A reference sphere stands on the granite table so that the probe can be calibrated. It sits on a 48 mm post, and the post needs a base that bolts to the table.

The table offers one M12 threaded insert, flush with the surface and 30 mm deep. The neighbouring inserts are 200 mm away and have to stay usable, so keep within 120 mm of this one's axis. The post has a flat foot with an M8 thread, 16 mm deep, in its centre. The sphere's centre is 221 mm above that foot.

A touch takes a fraction of a newton, but the sphere mustn't shift between calibrations. An axis that stalls against the sphere pushes on it with 176 N, from any side. Users move the stand to other inserts with a hexagon key, without taking the post off. Indoors, handled often. We need 200 a year.

The table screw must stay reachable with the post in place, so the two stand side by side on a disc, each 30.5 mm from its centre. That leaves 27 mm between the post and the screw head's recess for the key.

The disc is 116 mm across and 25 mm thick, turned from 6061 and black-anodised. Its far edge is 88.5 mm from the insert.

A push of 176 N, 246 mm above the table, tips with 43 N m. The worst direction is over the edge nearest the table screw, only 27.5 mm away; the screw must then hold 1.6 kN, which is little for an M12.

Turning asks more of it. A push square to the line from screw to post acts 61 mm from the screw, and turns the disc about it with 10.7 N m. Only friction resists: at a coefficient of 0.15, on a ring of about 13 mm mean radius round the insert, that takes 5.5 kN. So the screw is tightened to 20 N m, which clamps with about 8 kN.

Its recess is 13 mm deep, so the head lies just below the top, and a 30 mm screw puts 18 mm into the insert. The post's M8 screw comes from below in a recess 9 mm deep, clear of the granite, and a 30 mm screw reaches 14 mm into the post.

The model, in build123d:

```python
"""Sphere base. Screwed to an insert at -x; the post stands at +x."""

import math
from build123d import *

Z = Vector(0, 0, 1)
CUT = Mode.SUBTRACT
CLEAR = {3: 3.4, 4: 4.5, 5: 5.5, 6: 6.6, 8: 9, 10: 11, 12: 13.5}
CAP_HEAD = {3: (5.5, 2.5), 4: (7, 3), 5: (8.5, 4), 6: (10, 5), 8: (13, 6), 10: (16, 8), 12: (18, 10)}  # ISO 4762: head, key
INSERT_M = 12
SPHERE_OFFSET = 30.5
SPHERE_BASE = (116, 25)


def seat(at, out=Z, x=None):
    """A place at a point, with its z axis along out."""
    return Location(Plane(origin=at, x_dir=x, z_dir=out))


def rod(spots, way, d, length, mode=Mode.ADD):
    """A cylinder from each spot along way."""
    with Locations(*[seat(spot, way) for spot in spots]):
        Cylinder(d / 2, length, align=(Align.CENTER, Align.CENTER, Align.MIN), mode=mode)


def cone(spots, out, d, angle=90):
    """A conical seat, d across, in a face that looks along out."""
    with Locations(*[seat(spot, -out) for spot in spots]):
        Cone(d / 2, 0, d / 2 / math.tan(math.radians(angle / 2)), align=(Align.CENTER, Align.CENTER, Align.MIN), mode=CUT)


def drill(spots, out, d, depth, blind=False):
    """Holes into a face that looks along out; a blind one ends in the drill's point."""
    rod(spots, -out, d, depth, CUT)
    if blind:
        cone([Vector(spot) - out * depth for spot in spots], out, d, 118)


def spin(*outline, mode=Mode.ADD):
    """A solid of revolution about z, from its outline as radius and height."""
    with BuildSketch(Plane.XZ) as section:
        Polygon(*outline, align=None)
    revolve(section.sketch, Axis.Z, mode=mode)


(d, h), r = SPHERE_BASE, SPHERE_BASE[0] / 2
with BuildPart() as base:
    spin((0, 0), (r - 0.5, 0), (r, 0.5), (r, h - 2), (r - 2, h), (0, h))
    for x, z, out, m in ((-SPHERE_OFFSET, h, Z, INSERT_M), (SPHERE_OFFSET, 0, -Z, 8)):
        drill([(x, 0, z)], out, CLEAR[m], h)
        drill([(x, 0, z)], out, CAP_HEAD[m][0] + 2.5, m + 1)

result = base.part
```
